This part carries everything in a desktop sound card and forms its rear face. 200,000 a year, indoor use.

Datum: case centre, x right, y rearward, z from the floor's upper face.

- Board: 132 mm wide, y −53 to 55.7, underside at z 7. It is lowered 3 mm forward, then slid back.
- Nine bought M3 standoffs, 4.2 mm shanks, at (±62, −49), (0, −49), (±41, −6), (−62, 50), (−40.5, 39.6), (0, 41), (30.5, 40).
- Socket noses: 10 mm round at x −52.7, z 14.6; 5 mm round at x −41, −31, −21, z 11.1; shells 7.5 x 2.5 mm at x −9, 3, 15, 27, z 9.85.
- Cover: inner faces at x ±76.7, y −56.2 and z 24.2. Its flanges lie on the floor outside x ±67.9, and take M3 screws from below at (±71.5, ±42). The cover is placed by other parts.

Plugs push with 30 N.

One folded piece gives floor, rear wall and a front lip. It is DC01 steel, 1 mm thick so that the standoffs can be clinched, made in a progressive die and powder-coated.

The piece is 152.4 mm wide, so the rear wall stands 0.5 mm clear of the cover's sides. It stops 0.5 mm below the underside of the cover's top. The lip rises 6 mm above the floor, so the board passes 1 mm over it on its way in. It is 132 mm wide and stays between the cover's flanges; beside it the floor is cut back 2.5 mm, past the bend.

Socket holes leave 0.3 mm round the jack noses (10.6 and 5.6 mm) and 0.5 mm round the USB shells (8.5 x 3.5 mm). The case-screw holes are 4 mm, because the cover is placed elsewhere and the screws must follow it.

Two standoffs flank the large jack. At 15 N each, 7 mm up, they see 105 N·mm or 20 MPa. The clinch itself needs a test.

The part in OpenSCAD (millimetres):

```openscad
// Base. Here z starts at the floor's underside, so heights are 1 mm more than in the brief.

$fn = 96;
EPS = 0.01;

GAP = 0.5;   // round the rear wall
SEAM = 0.3;  // behind the front, which can spring
WIDTH = 155;
DEPTH = 114;
HEIGHT = 25;
COVER_T = 0.8;
CASE_SCREWS = [for (x = [-71.5, 71.5], y = [-42, 42]) [x, y]];
BASE_T = 1;
BASE_BEND = 0.8;
BASE_W = WIDTH - 2 * (COVER_T + GAP);
BASE_FRONT = -DEPTH / 2 + COVER_T + SEAM;
WALL_H = BASE_T + HEIGHT - COVER_T - GAP;
LIP_W = 132;
LIP_H = 7;
LIP_BACK = 2.5;
SCREW_HOLE = 4;  // the screws' holes are wide, so that the cover can follow the board
STANDOFF_D = 4.2;
STANDOFF_H = 8;
STANDOFFS = [[-62, -49], [0, -49], [62, -49], [-41, -6], [41, -6], [-62, 50], [-40.5, 39.6], [0, 41], [30.5, 40]];
FOOT_H = 3;
BOARD_T = 1.6;
BOARD_Z = FOOT_H + STANDOFF_H + BOARD_T;
// jacks: [body, nose]
BIG_JACK = [[12, 28, 12], [10, 3]];      // for a 6.35 mm plug
SMALL_JACK = [[6.1, 12.1, 5], [5, 2]];   // for a 3.5 mm four-pole plug, pattern PJ-320A
USB_BODY = [7.5, 5.6, 2.5];
BIG_JACK_X = -52.7;
SMALL_JACK_XS = [-41, -31, -21];
USB_XS = [-9, 3, 15, 27];
JACK_PLAY = 0.3;
USB_PLAY = 0.5;
JACKS = concat([[BIG_JACK_X, BIG_JACK]], [for (x = SMALL_JACK_XS) [x, SMALL_JACK]]);
PORT_Z = BOARD_Z - FOOT_H;
// [x, z, diameter]
JACK_PORTS = [for (j = JACKS) [j[0], PORT_Z + j[1][0][2] / 2, j[1][1][0] + 2 * JACK_PLAY]];
// [x, z, width, height]
SLOT_PORTS = [for (x = USB_XS) [x, PORT_Z + USB_BODY[2] / 2, USB_BODY[0] + 2 * USB_PLAY, USB_BODY[2] + 2 * USB_PLAY]];
PORT_R = 0.6;

function arc(centre, r, from, to, steps = $fn / 4) =
    [for (i = [0 : steps])
        let (a = from + (to - from) * i / steps)
        centre + r * [cos(a), sin(a)]];

// front lip, floor and rear wall
module sheet() {
    outer_r = BASE_BEND + BASE_T;
    front = [BASE_FRONT + outer_r, outer_r];
    rear = [DEPTH / 2 - outer_r, outer_r];

    rotate([90, 0, 90])
        linear_extrude(BASE_W, center = true)
            polygon(concat(
                [[BASE_FRONT, LIP_H]],
                arc(front, outer_r, 180, 270),
                arc(rear, outer_r, 270, 360),
                [[DEPTH / 2, WALL_H], [DEPTH / 2 - BASE_T, WALL_H]],
                arc(rear, BASE_BEND, 360, 270),
                arc(front, BASE_BEND, 270, 180),
                [[BASE_FRONT + BASE_T, LIP_H]]
            ));
}

module floor_holes(points, d) {
    for (p = points)
        translate([p[0], p[1], -EPS])
            cylinder(d = d, h = BASE_T + 2 * EPS);
}

module rear_port(x, z) {
    translate([x, DEPTH / 2 + EPS, z])
        rotate([90, 0, 0])
            linear_extrude(BASE_T + 2 * EPS)
                children();
}

module base() {
    difference() {
        sheet();

        // the lip lies between the cover's flanges
        for (side = [-1, 1])
            translate([side * BASE_W / 2, BASE_FRONT, LIP_H / 2])
                cube([BASE_W - LIP_W, 2 * LIP_BACK, LIP_H + 2 * EPS], center = true);

        floor_holes(CASE_SCREWS, SCREW_HOLE);
        floor_holes(STANDOFFS, STANDOFF_D);

        for (p = JACK_PORTS)
            rear_port(p[0], p[1])
                circle(d = p[2]);
        for (p = SLOT_PORTS)
            rear_port(p[0], p[1])
                offset(r = PORT_R)
                    square([p[2] - 2 * PORT_R, p[3] - 2 * PORT_R], center = true);
    }
}

base();
```
